A sprung telescopic stay props the lid of a parts washer. Its rod is pinned to the tank's wall and guides the spring, while the stay's channel slides along it. 20,000 are made a year.

Datum: the wall pin's axis; z up the rod.

- Wall pin: 5 mm, in a fork 9.6 mm wide inside.
- A 5 mm cross pin at z 66 runs in the channel's slots, parallel to the wall pin. A washer with an 8.4 mm bore lies on it and carries the spring, 11.5 mm inside.
- The spring's upper seat is 1.2 mm sheet with an 8.6 mm hole. It moves from z 174 with the lid shut to z 220 with it open, and must never leave the rod.
- Spring force: 190 N at most, passed from cross pin to wall pin.
- The lid pin, at the channel's upper end, stands 28 mm off the rod's axis, at z 219 with the lid shut.
- It slides wet with cleaner and grit.

The rod is a strut below the cross pin and a guide above it. A plain round bar serves both, so it is cut from bright C45 bar, whose drawn surface slides without turning. It is then chamfered, cross-drilled and zinc-plated against the cleaner.

The diameter is 7.94 mm, a stock size that passes the 8.4 mm washer and the 8.6 mm seat. The two 5.2 mm pin holes leave 1.4 mm of metal on each side; a 6 mm bar would leave 0.4 mm. At a hole about 11.4 mm² remain, so 190 N give 17 MPa. The lid pin's offset also puts a side force of 190 × 28 / 219 = 24.3 N on the wall pin, which bends the rod with 24.3 × 66 = 1,600 N·mm at the cross pin. The section modulus at that hole is about 29 mm³, so bending adds 55 MPa. The 72 MPa together are well below the yield point of C45, which is over 300 MPa.

The rod runs from z -8 to z 224. Below the wall pin that leaves 5.4 mm of metal under the hole. At the top, the full diameter still stands about 2 mm past the seat's sheet with the lid fully open, so the seat can't slip off.

A 0.5 mm chamfer helps the rod into the washer and seat.

CAD program (CadQuery, mm):

```python
"""Stay rod."""

import cadquery as cq

PIN_HOLE = 5.2
ROD_D = 7.938
ROD_FROM = -8
ROD_TO = 224
SLOT_AT = 66

rod = (
    cq.Workplane("XY", origin=(0, 0, ROD_FROM))
    .circle(ROD_D / 2)
    .extrude(ROD_TO - ROD_FROM)
    .edges("%CIRCLE")
    .chamfer(0.5)
)

pins = (
    cq.Workplane("YZ")
    .pushPoints([(0, z) for z in (0, SLOT_AT)])
    .circle(PIN_HOLE / 2)
    .extrude(ROD_D, both=True)
)

result = rod.cut(pins)
```
